Needed: the small trailing wheel of a robot car's caster. It rolls on hard indoor floors and short carpet, and it is dragged sideways whenever the car turns on the spot.

The axle is a plain 4 mm steel pin, 12.5 mm above the floor. The fork's arms are 23 mm apart inside, centred on the wheel, and the fork's crown stays at least 17 mm from the axle. The load is about 3 N in driving and 8.8 N in a knock. The car's top speed is 0.75 m/s. There will be no grease and no maintenance. It shouldn't mark floors. Yearly need: 20,000.

Running dry on steel decides the material. At 0.75 m/s the roller turns at 60 rad/s, so the bore slides at 0.12 m/s. The pressure is 3 / (4 x 22.4) = 0.03 MPa averaged over the hub. Nylon bears that without a bush, and a white moulding leaves no black marks.

The axle's height fixes the diameter at 25 mm. The tread is 13 mm wide, so that it doesn't sink into carpet, and it is crowned by 0.7 mm. On a hard floor it touches near its middle and scrubs less when the caster swings.

A hub 22.4 mm long keeps the roller upright and centred, with 0.3 mm to each arm. Rim and hub are joined by a 2.4 mm web, because a solid roller would cool slowly and sink. The bore is 4.2 mm at the middle and opens slightly toward both ends, so two core pins can draw out.

The model, in FreeCAD:

```python
"""Caster roller."""

import math
import FreeCAD as App
import Part
from FreeCAD import Vector

CASTER_T = 1.0
FORK_R = 12.5
ROLLER_R = 12.5
ROLLER_W = 13.0
AXLE_D = 4.0
ROLLER_HUB = FORK_R - CASTER_T - 0.3

bore = AXLE_D / 2 + 0.1

# tread arc: 0.7 lower at the rims than in the middle
crown = 0.7
tread_r = (crown**2 + (ROLLER_W / 2)**2) / (2 * crown)
tread_x = ROLLER_R - tread_r

# rim fillets, tangent to the flat side and the tread
fillet_r = 0.8
fillet_z = ROLLER_W / 2 - fillet_r
fillet_x = tread_x + math.sqrt((tread_r - fillet_r)**2 - fillet_z**2)
angle = math.atan2(fillet_z, fillet_x - tread_x)
mid_angle = (angle + math.pi / 2) / 2
fillet_mid = (fillet_x + fillet_r * math.cos(mid_angle), fillet_z + fillet_r * math.sin(mid_angle))
fillet_end = (tread_x + tread_r * math.cos(angle), tread_r * math.sin(angle))

side = [(fillet_x, ROLLER_W / 2), (ROLLER_R - 2.6, ROLLER_W / 2), (ROLLER_R - 2.9, 1.2), (4.2, 1.2), (3.9, ROLLER_HUB), (bore + 0.11, ROLLER_HUB)]
points = side + [(bore, 0)] + [(r, -z) for r, z in side[::-1]]
points = [Vector(r, 0, z) for r, z in points]

top_mid = Vector(fillet_mid[0], 0, fillet_mid[1])
top_end = Vector(fillet_end[0], 0, fillet_end[1])
bottom_mid = Vector(fillet_mid[0], 0, -fillet_mid[1])
bottom_end = Vector(fillet_end[0], 0, -fillet_end[1])

edges = [Part.LineSegment(a, b).toShape() for a, b in zip(points, points[1:])]
edges.append(Part.Arc(points[-1], bottom_mid, bottom_end).toShape())
edges.append(Part.Arc(bottom_end, Vector(ROLLER_R, 0, 0), top_end).toShape())
edges.append(Part.Arc(top_end, top_mid, points[0]).toShape())

section = Part.Face(Part.Wire(edges))
roller = section.revolve(Vector(0, 0, 0), Vector(0, 0, 1), 360)

result = roller
Part.show(result)
```
